Behind the lift-out filter of a pool robot, this housing encloses the pump and a foam float that pushes up with about 6 N. It must keep the pump from drawing round the filter, at up to an estimated 10 kPa of suction. Datum: the ground midway between the axles, rearward and up. It stands on a deck at height 159, round an opening 224 mm wide from 33 to 170 mm back, whose edge is 3 mm thick. Two posts for 3.5 mm screws end at (±84, 23), height 222.5. The filter's dome meets it at a seam that starts 17 mm back on the deck and leans 10.5° rearward. Its top carries a cap, 206 mm wide and ending 138 mm back, on a plane at height 223 that rises 8.5° rearward; the cap's screws come from below at (±72, 52) and (±52, 104). The pump's upright duct, 60 mm across, passes through at 88. Sun and pool water; 20,000 a year.

The housing is a 3 mm ASA shell, open below, with a closed top plate on the cap's plane. That plate separates suction from outlet, so the duct's hole is 61 mm, only about 0.5 mm clear all round. In front the plate runs on as a tongue 184 mm wide, to 14.5 mm behind the datum. It passes under the dome's edge, so the seam is lapped along the top, and it also reaches the two posts. Down the flanks housing and dome only butt: on each side a slit 0.4 mm wide and about 75 mm long would let the pump draw unfiltered water. So inside each flank a lip 1.5 mm thick runs forward behind the dome's 2.6 mm wall, 1.5 mm clear of it. It reaches 4 mm past the seam at the deck and nearly 15 mm at the top, where it turns in under the dome's own top plate and joins the side of the tongue; a lip that ran straight up would hit that plate and leave the corner beside the tongue open. Along the lip's front edge, from the deck to the tongue, a strip of soft closed-cell EPDM foam, 4 mm wide and 2 mm thick, is stuck to the face toward the dome. The dome's flaring wall and its plate squeeze it by a quarter as the dome is set down; a bare lip would still leave a gap to draw through. The model below has the lips but not the foam, which is stuck on afterwards.

Two screws hold the front. Behind, two hooks 16 mm wide snap under the deck opening's edge with barbs of 0.85 mm, so no screw shows on the rear face. Together they hold down the float.

The top plate slopes, so each cap screw gets a level pad beneath it for its head. The walls flare from the cap's rim to the deck, and the mould parts there. The lips flare with them and need no slide. The gate is on the tongue, where the dome hides it, and one slide frees the hooks' barbs.

The part in build123d (millimetres):

```python
"""Rear housing. Two screws hold it in front and two hooks behind; its top plate closes round the pump's duct."""

import functools
import math
from build123d import *

WALL = 3
DRAFT = 1.0
LEAST_DRAFT = 0.52
SMALL, MEDIUM, LARGE = 2.9, 3.5, 4.2  # thread-forming screws, A4 stainless
CLEAR = {SMALL: 3.3, MEDIUM: 4.0, LARGE: 4.7, 3: 3.4, 4: 4.5}
WELL_D = 7.4
UP = (0, 0, 1)
OUT = (1, 0, 0)
DECK_Z, CREASE_Z, CREASE_RISE = 159, 223, 8.5
SEAM_Y, SEAM_LEAN, SEAM_GAP = 17, 10.5, 0.4
STATIONS = [0, 14, 28, 41, 54, 67, 82, 98, 113, 127, 140, 153, 166, 180]  # round half a ring, from the nose
OVAL_N = 2.5
CROWN = [  # height over the crease, half width, front, rear, fullness in front and behind
    (0, 103, -136, 138, (2.5, 2.5)),
    (8, 99.5, -130, 134, (2.45, 2.55)),
    (16, 95, -121, 122, (2.4, 2.65)),
    (24, 88, -107, 100, (2.3, 2.8)),
    (30, 78, -91, 71, (2.25, 2.8)),
    (34, 66, -73, 43, (2.2, 2.6)),
    (36.8, 43, -51, 14, (2.1, 2.3)),
    (37.9, 19, -33, -5, (2, 2)),
]
BUTTRESS_X = 133
TURRET = [  # at each of the last eight stations: x and y on the deck, how hollow the slope is
    (BUTTRESS_X, -14, 1), (BUTTRESS_X, 30, 1), (BUTTRESS_X, 80, 1.1), (BUTTRESS_X, 130, 1.4), (126, 170, 1.9), (98, 184, 2.2), (50, 186, 2.3), (0, 186, 2.3),
]
RIDGES = [(36, 0), (60, 1), (84, 1.6), (106, 2), (127, 2), (146, 1.8), (161, 1.2), (172, 0)]  # the crease behind each flank, on each ring from the top: y, how proud
LEAST_FLARE = 0.15
CAP_SCREWS, HOUSING_SCREW, HOUSING_SEAT = [(72, 52), (52, 104)], (84, 23), 222.5
PAD_DOWN = 4.5
TONGUE_X = 92
TONGUE_Y = (14.5, 45)
SKIRT_T, FLANK_LEAN = 2.6, 24.5  # the dome's wall beside the seam, and how far it leans in
SEAM_LIP = (4, 1.5, 1.5)  # reach past the seam on the deck, thickness, and room for the foam between lip and dome
HOUSING_HOOK = (45, 16, 2.4, 0.85)  # x, width, thickness and barb
GRILLE_D = 54
BAY_END = 170
PUMP_Y = 88
IMPELLER_D = 70
DUCT_Z = 196
DUCT_END = 250
TIP_GAP = 0.9


def lean(depth, degrees=DRAFT):
    """How far a drafted face moves over that depth."""
    return abs(depth) * math.tan(math.radians(degrees))


def polar(r, degrees):
    return r * math.cos(math.radians(degrees)), r * math.sin(math.radians(degrees))


def cone(at, way, d0, d1, length):
    """A round of d0 at the point, and of d1 so far along the way."""
    plane = Plane(origin=at, z_dir=way)
    return Solid.make_cylinder(d0 / 2, length, plane) if abs(d0 - d1) < 1e-6 else Solid.make_cone(d0 / 2, d1 / 2, length, plane)


def hole(at, way, screw, length):
    """A clearance hole that starts 1 before the point."""
    return cone(Vector(at) - Vector(way), way, CLEAR[screw], CLEAR[screw], length + 2)


def outline(corners, grow=0.0, h=0.0):
    """The lines and arcs through corners (u, v) or (u, v, radius) at height h, set out by grow; each as its two or three points."""
    points = [Vector(*c[:2], h) for c in corners]
    hand = math.copysign(1, sum(a.cross(b).Z for a, b in zip(points, points[1:] + points[:1])))
    ends = []
    for k, c in enumerate(corners):
        a, b = (points[k] - points[k - 1]).normalized(), (points[(k + 1) % len(points)] - points[k]).normalized()
        out = (Vector(a.Y, -a.X) + Vector(b.Y, -b.X)) * (hand / (1 + a.dot(b)))
        at, side = points[k] + out * grow, math.copysign(1, a.cross(b).Z * hand)
        r = max(c[2] + side * grow, 0.2) if len(c) > 2 and c[2] else 0
        run = r * math.sqrt((1 - a.dot(b)) / (1 + a.dot(b)))
        ends.append((at - a * run, at - (out - out.normalized()) * (side * r), at + b * run) if r else (at,))
    return [run for e, following in zip(ends, ends[1:] + ends[:1]) for run in (e, (e[-1], following[0])) if len(run) > 1]


def edge_of(run):
    return Edge.make_three_point_arc(*run) if len(run) > 2 else Edge.make_line(*run)


def face_of(runs):
    return Face(Wire([edge_of(run) for run in runs]))


def oblong(u0, u1, v0, v1, r=0.0):
    return [(u0, v0, r), (u1, v0, r), (u1, v1, r), (u0, v1, r)]


def stack(plane, *levels):
    """Straight-sided solid through levels (corners, height above the plane, grow)."""
    rings = [outline(corners, grow, h) for corners, h, grow in levels]
    faces = [face_of(rings[0]), face_of(rings[-1])]
    for lower, upper in zip(rings, rings[1:]):
        for a, b in zip(lower, upper):
            flat = len(a) == 2 and abs((a[1] - a[0]).cross(b[0] - a[0]).normalized().dot(b[1] - a[0])) < 1e-8
            faces.append(Face(Wire.make_polygon([*a, *b[::-1]])) if flat else Face.make_surface_from_curves(edge_of(a), edge_of(b)))
    return plane * Solid(Shell(faces))


def slab(corners, h0, h1, plane=Plane.XY, grow=0.0, degrees=0.0):
    """The outline at h0, carried to h1; with degrees it widens on the way."""
    if not degrees:
        return plane * Solid.extrude(face_of(outline(corners, grow, h0)), (0, 0, h1 - h0))
    return stack(plane, (corners, h0, grow), (corners, h1, grow + lean(h1 - h0, degrees)))


def mirror_of(shape, plane=Plane.YZ):
    return shape.solid().mirror(plane)


def both(*shapes):
    """The shapes and their twins on the other side of the robot."""
    return [twin for shape in shapes for twin in (shape, mirror_of(shape))]


def sides(places):
    return [(s * x, *rest) for x, *rest in places for s in ((1, -1) if x else (1,))]


def crease(y):
    """Height of the plane on which the crown stands."""
    return CREASE_Z + y * math.tan(math.radians(CREASE_RISE))


def over_crease(h=0.0):
    return slab([(-300, crease(-300) + h), (300, crease(300) + h), (300, 400), (-300, 400)], -200, 200, Plane.YZ)


def seam_y(z):
    return SEAM_Y + (z - DECK_Z) * math.tan(math.radians(SEAM_LEAN))


def behind_seam(gap=0.0):
    """All that lies behind the joint between the dome and the rear housing."""
    edge = [(seam_y(z) + gap, z) for z in (100, 400)]
    return slab([*edge, (400, 400), (400, 100)], -210, 210, Plane.YZ)


def oval(half, front, rear, fullness=(OVAL_N, OVAL_N)):
    """Half an oval in plan, one point at each station, from the nose to the tail."""
    middle, points = (front + rear) / 2, []
    for station in STATIONS:
        c, s = polar(1, station)
        n = fullness[c < 0]
        r = (abs(s) ** n + abs(c) ** n) ** (-1 / n)
        points.append((half * r * s, middle - (rear - front) / 2 * r * c))
    return points


def rim_plan():
    return oval(*CROWN[0][1:4])


def outward(plan):
    """The way out of a plan, at each of its points from the nose toward the tail."""
    beyond = lambda end, near: end if end[0] else (-near[0], near[1])
    whole = [beyond(*plan[:2]), *plan, beyond(*plan[:-3:-1])]
    return [Vector(b[1] - a[1], a[0] - b[0]).normalized() for a, b in zip(whole, whole[2:])]


def set_in(plan, amounts):
    return [(x - way.X * d, y - way.Y * d) for (x, y), way, d in zip(plan, outward(plan), amounts)]


def flared(top, feet, depth, f, wall):
    """The plan at that share of the way from a top, so deep under the crease, to the feet (x, y, hollow) on the deck; or that of the room inside a wall."""
    shares = [(LEAST_FLARE * f + (1 - LEAST_FLARE) * f ** n, LEAST_FLARE + (1 - LEAST_FLARE) * n * f ** (n - 1)) for _, _, n in feet]
    runs = [Vector(foot[0] - x, foot[1] - y) for (x, y), foot in zip(top, feet)]
    plan = [(x + run.X * share, y + run.Y * share) for (x, y), run, (share, _) in zip(top, runs, shares)]
    slopes = [run.dot(way) * rate / (crease(y) - depth - DECK_Z) for (_, y), run, (_, rate), way in zip(top, runs, shares, outward(plan))]
    return set_in(plan, [wall * math.hypot(1, slope) for slope in slopes])


def level(y, depth, f):
    """Height at that share of the way from so deep under the crease to the deck."""
    return (crease(y) - depth) * (1 - f) + DECK_Z * f


def twins(points):
    return [Vector(-p.X, p.Y, p.Z) for p in points]


def crossing(plan, y):
    """How far along a plan's curve its left side reaches that y."""
    return plan.param_at_point(max(plan.find_intersection_points(Axis((-200, y, 0), OUT)), key=lambda p: p.X))


def ridged(half, ridge, f):
    """A ring of the turret: the smooth plan, drawn out to a corner behind each flank, and shut by a line in front."""
    plan = Edge.make_spline([*half, *((-x, y) for x, y in half[-2::-1])])
    y, proud = ridge
    t0, t1 = crossing(plan, 0), crossing(plan, y)

    def at(t, more):
        p = plan.position_at(t)
        return Vector(p.X + more, p.Y, level(p.Y, 0, f))

    side = [at(t0 + (t1 - t0) * k / 5, proud * (k / 5) ** 2) for k in range(6)]
    stern = [at(t1 + (0.5 - t1) * k / 7, proud * (k == 0)) for k in range(8)]
    runs = [side, stern + twins(stern[-2::-1]), twins(side[::-1])]
    return Wire([*(Edge.make_spline(run, parameters=list(range(len(run)))) for run in runs), Edge.make_line(runs[-1][-1], side[0])])


@functools.cache
def turret(wall=0.0):
    """The rear housing's body between the deck and the crease, or the room inside a wall."""
    shares = [k / (len(RIDGES) - 1) for k in range(len(RIDGES))]
    return Solid.make_loft([ridged(flared(rim_plan()[-len(TURRET):], TURRET, 0, f, wall), ridge, f) for ridge, f in zip(RIDGES, shares)])


def across(corners, half=200.0):
    """A profile in y and z, carried across the robot."""
    return slab(corners, -half, half, Plane.YZ)


def turret_shell():
    """The turret, hollow and open below, with a plate on top."""
    return turret().cut(turret(WALL).cut(over_crease(-WALL)))


def screw_pad(x, y):
    """A level pad under the turret's slanted plate, and the holes for the screw and for the crown's boss."""
    seat = (x, y, crease(y) - PAD_DOWN)
    return cone(seat, UP, 8, 8, 3), hole(seat, UP, MEDIUM, 5).fuse(cone((x, y, crease(y) - 1), UP, 8, 8, 3))


def tongue_plan():
    """The housing's top plate runs on under the dome, to its two screws."""
    return oblong(-TONGUE_X, TONGUE_X, *TONGUE_Y, 3)


def housing_hook():
    """Hangs from the rear wall and snaps under the edge of the pump's bay."""
    (x, wide, thick, barb), face, under = HOUSING_HOOK, BAY_END - 0.1, DECK_Z - WALL - 0.1
    plan = oblong(x - wide / 2, x + wide / 2, face - thick, face + barb)
    tip = [(face - thick, DECK_Z), (face - thick + 0.1, under - 4.5), (face - 0.3, under - 4.5), (face + barb, under - 1), (face + barb, under), (face, under), (face, DECK_Z)]
    width = slab(oblong(x - wide / 2, x + wide / 2, face - 9, face + 9), DECK_Z, under - 5, degrees=-LEAST_DRAFT)
    return (slab(plan, DECK_Z, DECK_Z + 30, degrees=LEAST_DRAFT) & turret(WALL / 2)).fuse(across(tip) & width)


def within_flank(wall, plate):
    """All that lies so deep inside the left flank beside the seam, and so far under the crease."""
    slope, deep = math.tan(math.radians(FLANK_LEAN)), wall / math.cos(math.radians(FLANK_LEAN))
    edge = [(BUTTRESS_X - slope * (z - DECK_Z) - deep, z) for z in (100, 300)]
    return slab([*edge, (0, 300), (0, 100)], -60, 0, Plane.XZ).cut(over_crease(-plate))


def seam_lip():
    """Runs on past the seam behind the dome's left wall, and turns in under the dome's top plate to the tongue. Foam along its front edge seals the seam."""
    reach, thick, clear = SEAM_LIP
    back, inner = SEAM_GAP + thick, clear + thick
    corners = [(SEAM_Y - reach, DECK_Z), (TONGUE_Y[0], 250), *((seam_y(z) + back, z) for z in (250, DECK_Z))]
    place = slab(corners, TONGUE_X - thick, BUTTRESS_X, Plane.YZ)
    lip = within_flank(SKIRT_T + clear, WALL + clear) & place
    root = within_flank(WALL / 2, WALL / 2) & place & behind_seam(SEAM_GAP)
    tongue_side = slab(tongue_plan(), 200, 250).cut(over_crease(-WALL / 2)) & place
    return lip.fuse(root, tongue_side).cut(within_flank(SKIRT_T + inner, WALL + inner))


def duct(wall):
    r, neck = IMPELLER_D / 2 + TIP_GAP, GRILLE_D / 2 - 0.3
    return [(r + 0.3 + wall, DUCT_Z), (r + wall, DUCT_Z + 16 + 0.4 * wall), (neck + 0.4 + wall, DUCT_Z + 28 + 0.4 * wall), (neck + wall, DUCT_END)]


(pads, holes), posts = zip(*[screw_pad(*at) for at in sides(CAP_SCREWS)]), sides([HOUSING_SCREW])
around = 2 * (duct(WALL)[2][0] + SEAM_GAP)
with BuildPart() as housing:
    add(turret_shell() & behind_seam(SEAM_GAP))
    add([slab(tongue_plan(), 200, 250) & over_crease(-WALL).cut(over_crease()), *pads, *[cone((x, y, HOUSING_SEAT), UP, 9, 9, 2.5) for x, y in posts],
         *both(housing_hook(), seam_lip())])
    add([*holes, *[hole((x, y, HOUSING_SEAT), UP, MEDIUM, WALL).fuse(cone((x, y, HOUSING_SEAT + WALL), UP, WELL_D, WELL_D, 3)) for x, y in posts],
         cone((0, PUMP_Y, 215), UP, around, around, 40)], mode=Mode.SUBTRACT)

result = housing.part
```
